- The front cross plate in a stage light's head ties its side frames together and carries two motors, two guide rods and the front bezel.
- Datum: the beam axis at (0, 0), seen from the front; y up.
- Side frames: flat flanges behind the plate, M3 threads at (±74, ±12).
- Guide rods behind it: 6 mm, ends tapped M3, at (±26, −12).
- Focus motor in front at (0, −39), prism motor behind at (−38.2, 23.8): both NEMA 14, M3 on a 26 mm square, 22 mm pilot. The focus motor's lead must pass to the rear near (43, −32) with its plug on.
- Bezel: needs M4 threads 22 mm ahead of the plate's rear face at (±61, ±23).
- Light: 36 mm clear round the axis.
- Shell inside: half outline (0, 75), (35, 65), (63, 48), (71, 35), (79, 34), (85, 0), the same below.
- Load: 100 N on the bezel's rim, 34 mm ahead of the plate's rear face. Stray light must not reflect.
- 2,000 a year.

All neighbours meet this piece on one of its two faces, so it stays a flat plate: 1.5 mm steel, laser-cut with every hole in one pass, which places the holes for rods and focus motor truly to each other. It is blackened against stray light. The rods' screws still have 0.2 mm of play all round and the motor's pilot 0.15 mm, so the rods are screwed fast last, when the focus carriage and its lead screw have lined them up.

The outline follows the shell: 158 mm wide at the flanges, cut in toward top and bottom, with 3 mm corners. The top ends at y = 44, above the prism motor's screws, and the bottom at −59, below the focus motor's.

The beam's opening is 36 mm. The nearest cutout is a screw hole of the prism motor, with 7.7 mm of steel between.

Four 7.1 mm holes take pressed-in M4 standoffs for the bezel. The push gives 100 N × 34 mm = 3.4 N m; over posts 46 mm apart in height, that is about 37 N on each.

A 10 mm slot runs in from the lower right edge, so the focus motor's lead is laid in sideways and its plug needn't fit through a hole.

The part in build123d (millimetres):

```python
"""Lens plate. z runs forward along the beam from the head's tilt axis; the plate's rear face lies at z = 66."""

import math
from build123d import *

BEZEL_SCREW = (61, 23)
PANEL_T = 1.5
M3_CLEAR = 3.4
STANDOFF_D = {3: 4.2, 4: 7.1}                          # holes for pressed-in standoffs, by thread size
NEMA14 = (35, 26)
PILOT_HOLE = 22.3
LENS_PLATE_Z = 66
LENS_PLATE_SCREW = (74, 12)
FOCUS_LEAD_AT = (43, -32)
ROD_AT = (26, -12)
SCREW_AT = (0, -39)
PRISM_ARM = 45
PRISM_PIVOT = 148


def polar(r, angle):
    return r * math.cos(math.radians(angle)), r * math.sin(math.radians(angle))


def four(x, y):
    return [(x, y), (-x, y), (-x, -y), (x, -y)]


def both(points):
    """A half outline (x >= 0, from the bottom up) and its mirror image."""
    return [*points, *((-x, y) for x, y in reversed(points) if x)]


def outline(points, radius=0):
    """A polygon with rounded corners."""
    area = sum(a[0] * b[1] - b[0] * a[1] for a, b in zip(points, [*points[1:], points[0]]))
    with BuildSketch() as sketch:
        Polygon(*(points if area > 0 else points[::-1]), align=None)
        if radius:
            fillet(sketch.vertices(), radius)
    return sketch.sketch


def holes(d, places):
    with BuildSketch() as sketch:
        with Locations(*places):
            Circle(d / 2)
    return sketch.sketch


def square(side, centre=(0, 0), angle=0):
    """The four corners of a motor's or fan's hole pattern."""
    return [shifted(centre, side / math.sqrt(2), angle + 45 + 90 * k) for k in range(4)]


def shifted(point, r, angle):
    return point[0] + polar(r, angle)[0], point[1] + polar(r, angle)[1]


PRISM_AT = polar(PRISM_ARM, PRISM_PIVOT)
RODS = [ROD_AT, (-ROD_AT[0], ROD_AT[1])]


def motor_holes(at, angle=0):
    """NEMA 14 face."""
    with BuildSketch() as sketch:
        add(holes(PILOT_HOLE, [at]))
        add(holes(M3_CLEAR, square(NEMA14[1], at, angle)))
    return sketch.sketch


with BuildPart() as plate:
    with BuildSketch(Plane.XY.offset(LENS_PLATE_Z)):
        add(outline(both([(22, -59), (56, -38), (69, -30), (79, -17), (79, 17), (69, 30), (56, 44)]), 3))
        Circle(18, mode=Mode.SUBTRACT)
        add(motor_holes(SCREW_AT), mode=Mode.SUBTRACT)
        add(motor_holes(PRISM_AT), mode=Mode.SUBTRACT)
        for d, places in ((M3_CLEAR, RODS + four(*LENS_PLATE_SCREW)), (STANDOFF_D[4], four(*BEZEL_SCREW))):
            add(holes(d, places), mode=Mode.SUBTRACT)
        with Locations(shifted(FOCUS_LEAD_AT, 10, -58)):              # the focus motor's lead is laid in from the edge
            SlotCenterToCenter(20, 10, rotation=-58, mode=Mode.SUBTRACT)
    extrude(amount=PANEL_T)

result = plate.part
```
